A crawler's camera head plugs into a dock in the hull. Its rear end, with motor, slip ring and wiring, needs a gas-tight enclosure that can come off without unsoldering anything.

Datum: roll axis and the base's shoulder; distances backward; x right, y up, seen from behind.
- Base spigot: 58.96 mm, 10 mm long, with an O-ring at 4 mm.
- Inside: parts within 55 mm to 27.5 mm back; a 16 mm motor at (0, 21) to 80.8 mm, with a 1.5 mm lead below it; a 12.5 mm slip ring on the axis to 44 mm.
- Two M3 pillars, 5.5 mm hexagons for screws on bonded sealing washers, end at 49.5 mm, at (17, −6.3) and (−17, 6.3).
- A plug with a 12 mm shell and its own O-ring passes out at (19, 9); a gas nipple, M6 x 0.75, at (−22, −3).
- Dock: 63.5 mm bore to 31 mm. From there to 57.5 mm its floor is only 11.75 mm below the axis, with 9.75 mm corners, as drive motors lie beneath. The plug's socket stands out of its end, to 54.5 mm. Beyond is a 23.5 mm pocket at (0, 19.8), to 84.5 mm.
- 1 bar inside.
- 120 a year.

The dock gives three different sections, so the can follows them: a 62.5 mm drum, a part with a flat underside, and a tube round the motor. I mill it from 6061-T6, hollowed from the mouth first and then cut down outside from the rear.

The 59 mm mouth slides over the base's O-ring. Walls are 1.75 mm in the drum; 1 bar gives under 2 MPa of hoop stress there. The flat-bottomed part has 1.85 mm at its sides and top, because its cavity is cut 0.1 mm smaller so that the cutter never marks the sealing bore. That alone would put the floor of this cavity 9.4 mm below the axis, but the lower pillar reaches 9.48 mm when a corner of its hexagon points down, and the can could jam on it. So I cut this floor 0.3 mm deeper, to 9.7 mm, which clears the corner by 0.22 mm; that leaves 1.55 mm of wall under it, which 1 bar bends to under 20 MPa.

The tube is 19 mm inside and centred 1.2 mm below the motor's axis. That leaves 2.7 mm under the motor for its lead.

The rear wall is 4.5 mm thick. It takes two M3 screws into the pillars, the nipple's thread, and a reamed 12.02 mm hole that slides over the plug's O-ring. Bonded washers under the screws' heads seal their 3.4 mm holes. No wire is fixed to the can, so it pulls straight off.

The part in FreeCAD (millimetres):

```python
"""Head can. It closes the head over motor, slip ring and plug, and carries no wire.

Z runs backward along the roll axis; the base's shoulder is at z = 30."""

import FreeCAD as App
import Part
from FreeCAD import Vector

SIDES = (-1, 1)
CLEAR = {2: 2.4, 2.5: 2.9, 3: 3.4, 4: 4.5, 5: 5.5, 6: 6.6, 8: 9}  # ISO 273 medium
PUSH = 0.02
PLUG_L = 30
ROLL_PLATE_OUT = 54.5
CAN_BORE = 59
CAN_WALL = 1.75
CAN_FLOOR = 58
CAN_STEP = 60.5
CAN_OUT = 84
CAN_END = 114
HUMP_FLAT, HUMP_CORNER, HUMP_STEP, CAN_TUBE_D, CAN_TUBE_AT, CAN_TUBE_FLOOR = 9.5, 7.5, 0.1, 19, (0, 19.8), 2  # behind its step the can lies over the drive motors, and ends in a tube round the roll motor
HUMP_RELIEF = 0.3  # the cavity's floor is so much deeper, to clear the corners of the lower pillar's hexagon
CAN_POST = (17, -6.3)
CAN_POST_L = 25
HEAD_PLUG_AT = (19, 9)
HEAD_PLUG_D = 12
VENT_AT = (-22, -3)
VENT_M = 6


def cylinder(at, d, z0, z1):
    return Part.makeCylinder(d / 2, z1 - z0, Vector(at[0], at[1], z0))


def sink(at, d, mouth, z):
    """A 45 degree countersink that opens downward at z."""
    return Part.makeCone(mouth / 2, d / 2, (mouth - d) / 2, Vector(at[0], at[1], z))


def hump(z0, z1, grow=0, deeper=0):
    """The inside of the head's can behind its step: round, with a flat below."""
    flat = -HUMP_FLAT - grow - deeper
    body = Part.makeCylinder(CAN_BORE / 2 + grow, z1 - z0, Vector(0, 0, z0))
    below = Part.makeBox(2 * CAN_BORE, CAN_BORE, z1 - z0 + 2, Vector(-CAN_BORE, flat - CAN_BORE, z0 - 1))
    body = body.cut(below)
    corners = [e for e in body.Edges if e.BoundBox.ZLength > (z1 - z0) / 2 and e.CenterOfMass.y < -HUMP_FLAT / 2]
    return body.makeFillet(HUMP_CORNER + grow, corners)


CAN_SCREWS = [(s * CAN_POST[0], s * CAN_POST[1]) for s in SIDES]
CENTRE = (0, 0)
CAN_IN = PLUG_L + 0.3
HUMP_FLOOR = ROLL_PLATE_OUT + CAN_POST_L

can = cylinder(CENTRE, CAN_BORE + 2 * CAN_WALL, CAN_IN, CAN_STEP)
can = can.fuse(hump(CAN_STEP, CAN_OUT, CAN_WALL)).removeSplitter()
can = can.fuse(cylinder(CAN_TUBE_AT, CAN_TUBE_D + 2 * CAN_WALL, CAN_OUT, CAN_END)).removeSplitter()

# mouth
can = can.cut(cylinder(CENTRE, CAN_BORE, CAN_IN, CAN_FLOOR))
can = can.cut(sink(CENTRE, CAN_BORE, CAN_BORE + 1.6, CAN_IN))

can = can.cut(hump(CAN_FLOOR, HUMP_FLOOR, -HUMP_STEP, HUMP_RELIEF))  # its cutter stays clear of the seal's bore
can = can.cut(cylinder(CAN_TUBE_AT, CAN_TUBE_D, HUMP_FLOOR - 1, CAN_END - CAN_TUBE_FLOOR))

# screws
for at in CAN_SCREWS:
    can = can.cut(cylinder(at, CLEAR[3], HUMP_FLOOR - 0.5, CAN_OUT + 1))

# plug
can = can.cut(cylinder(HEAD_PLUG_AT, HEAD_PLUG_D + PUSH, HUMP_FLOOR - 1, CAN_OUT + 0.5))  # on the O-ring of the plug's shell
can = can.cut(sink(HEAD_PLUG_AT, HEAD_PLUG_D + PUSH, HEAD_PLUG_D + 1.6, HUMP_FLOOR))

# vent
can = can.cut(cylinder(VENT_AT, VENT_M, HUMP_FLOOR - 0.5, CAN_OUT + 1))

result = can.removeSplitter()
Part.show(result)
```
